A combat robot's electronics are built up on the bench and lifted in as one unit. Design what carries them; one a year.

Coordinates in mm: x from the centre line, y rearward from the front support bar.

- Two flat bars, at y 0 and 170, have M6 threads at x ±88.
- Two motor controllers: M4 mounts on 42 × 46 patterns centred at (±72, 126).
- Circuit board: M3 on a 45 × 65 pattern centred at (143, 50). Its hood: M4 at (181, 18) and (105, 82).
- Power block: M4 at (50, 18) and (50, 82). Fuse holder: M4 at (86, 28) and (86, 80).
- Motor leads pass down at (±152.5, 106) through rubber grommets, which need 20 mm holes.
- A 12 mm lamp: (150, 144).
- A radio receiver is glued on at (0, −4).
- Frame posts begin at y 187.

The load is about 1 kg, with hard shocks.

Everything can stand on one level, so a flat sheet is enough. I use 2 mm 5052-H32 aluminium, which is light. The two bars support it 170 mm apart, so it needs no folded edges for a load of 1 kg.

It measures 390 × 201 mm with 6 mm corners. That takes in the hood's outermost screw at x 181 and stops 5 mm short of the rear posts.

The outline and all holes are laser-cut in one go, so the patterns are true to each other and nothing is drilled by hand. The holes are clearance sizes: 6.6 mm for M6, 4.5 for M4 and 3.4 for M3. The threads are in the bars, the standoffs and loose nuts, because 2 mm of aluminium would hold too little thread under shock.

Grommets in the two 20 mm holes keep the motor leads off the sheet's cut edges.

CAD program (CadQuery, mm):

```python
"""Electronics tray. Here y runs from the frame's front, so the front support bar lies at y 386."""

import cadquery as cq

SIDES = (1, -1)  # right, left, seen from the robot's front


def corners(width, depth, x=0, y=0):
    """The four points of a rectangular pattern."""
    return [(x + i * width / 2, y + j * depth / 2) for j in SIDES for i in SIDES]


TUBE = 25
PLATE = 5
ALU_SHEET = 2
CLEARANCE = {3: 3.4, 4: 4.5, 5: 5.5, 6: 6.6, 8: 9, 10: 11, 12: 13}
REAR_Y = 593
UPRIGHT_X = 60
CHANNEL = UPRIGHT_X - TUBE / 2  # half the gap between the frame's two uprights
DRIVE_Y0 = 367
DRIVE_Y1 = REAR_Y - TUBE
TIE_Y = (386, 556)
MOTOR_X = CHANNEL + PLATE
MOTOR_GLAND_Z = 100
TRAY_HALF = 195
TRAY_SCREW_X = 88
CONTROLLER_X = 72
CONTROLLER_Y = 512
CONTROLLER_MOUNTS = (42, 46)
GROMMET_X = MOTOR_X + MOTOR_GLAND_Z
GROMMET_Y = 492
GROMMET_HOLE = 20
BUS_X = 50
BUS_Y = 436
BUS_SCREW_Y = 32
FUSE_X = 86
FUSE_Y = 440
FUSE_SCREW_Y = 26
HOOD_X = 143
HOOD_Y = 436
HOOD_EAR_X = 38
HOOD_EAR_Y = 32
BOARD_SCREWS = corners(45, 65)
LAMP_AT, LAMP_D = (150, 530), 12
TRAY_SCREWS = [(s * TRAY_SCREW_X, y) for y in TIE_Y for s in SIDES]
MOUNT_SCREWS = [p for s in SIDES for p in corners(*CONTROLLER_MOUNTS, s * CONTROLLER_X, CONTROLLER_Y)]
STANDOFF_SCREWS = [(HOOD_X + x, HOOD_Y + y) for x, y in BOARD_SCREWS]
HOOD_EARS = [(s * HOOD_EAR_X, -s * HOOD_EAR_Y) for s in SIDES]
TRAY_BOLTS = [(HOOD_X + x, HOOD_Y + y) for x, y in HOOD_EARS] + [(x, y + s * pitch) for x, y, pitch in ((BUS_X, BUS_Y, BUS_SCREW_Y), (FUSE_X, FUSE_Y, FUSE_SCREW_Y)) for s in SIDES]


tray = (
    cq.Workplane("XY", origin=(0, DRIVE_Y0, 0))
    .box(2 * TRAY_HALF, DRIVE_Y1 - DRIVE_Y0, ALU_SHEET, centered=(True, False, False))
    .edges("|Z")
    .fillet(6)
    .faces(">Z")
    .workplane(origin=(0, 0, 0))
    .pushPoints(TRAY_SCREWS)
    .hole(CLEARANCE[6])
    .pushPoints(MOUNT_SCREWS + TRAY_BOLTS)
    .hole(CLEARANCE[4])
    .pushPoints(STANDOFF_SCREWS)
    .hole(CLEARANCE[3])
    .pushPoints([(s * GROMMET_X, GROMMET_Y) for s in SIDES])
    .hole(GROMMET_HOLE)
    .pushPoints([LAMP_AT])
    .hole(LAMP_D + 0.2)
)

result = tray
```
